A 24.85 mm pin of 42CrMo4 steel carries a hydraulic cylinder's eye between two lever plates of a log grapple. Left loose, it would turn with the eye and wear its holes, or creep out sideways. The part to design is permanently joined to the pin's end and locks it to the lever.

- It lies flat on the lever's outer face, and 6 mm of the pin's length is kept for it, under the pin's 30 mm head.
- The lever offers one M8 thread, 34 mm from the pin's axis. The bolt has a 16 mm washer.
- Friction in the eye can twist the pin with about 75 Nm.
- One bolt out, and pin and lock must come away together.
- Weather and mud; 1,000 a year.

75 Nm held at 34 mm puts 2.2 kN on the bolt, so strength asks for very little: on an M8 bolt in 6 mm plate that is 2,200 / (8 x 6) = 46 MPa. Plain S235 will do, and it welds easily. The pin's 42CrMo4 does not: beside a weld laid cold it turns hard and can crack. So the pin's end is heated to about 250 °C before welding and cools slowly afterwards. I use the full 6 mm.

The shape is a teardrop. R23 round the pin leaves about 10 mm of steel beside the hole and 8 mm beside the pin's head, enough for a 4 mm fillet round the head. The face on the lever stays free of weld, so it lies flat. R10 round the bolt covers the 16 mm washer with 2 mm to spare. Straight edges join the two.

Both holes are laser cut with the outline. The pin's is 25.15 mm, an easy fit before welding. The bolt's is 9 mm, so it still finds its thread if the weld pulls the flag slightly round. Pin and flag are zinc plated together after welding, so the weld is covered too.

CAD program (CadQuery, mm):

```python
"""Pin flag."""

import math
import cadquery as cq


def polar(r, angle, at=(0, 0)):
    return (at[0] + r * math.cos(math.radians(angle)), at[1] + r * math.sin(math.radians(angle)))


PLATE = 6
SLIP = 0.3  # a cut hole is so much wider than what is welded into it
BOLT_CLEAR = 9
PIN_D = 24.85
FLAG_R = 23
FLAG_TAIL_R = 10
FLAG_L = 34

# Direction in degrees of the outward normal of the upper straight flank
tangent = math.degrees(math.acos((FLAG_R - FLAG_TAIL_R) / FLAG_L))
tail = (FLAG_L, 0)

flag = (
    cq.Workplane("XY")
    .moveTo(*polar(FLAG_R, -tangent))
    .lineTo(*polar(FLAG_TAIL_R, -tangent, tail))
    .threePointArc((FLAG_L + FLAG_TAIL_R, 0), polar(FLAG_TAIL_R, tangent, tail))
    .lineTo(*polar(FLAG_R, tangent))
    .threePointArc((-FLAG_R, 0), polar(FLAG_R, -tangent))
    .close()
    .extrude(PLATE)
    .faces(">Z")
    .workplane(origin=(0, 0, PLATE))
    .hole(PIN_D + SLIP)
    .faces(">Z")
    .workplane(origin=(FLAG_L, 0, PLATE))
    .hole(BOLT_CLEAR)
)

result = flag
```
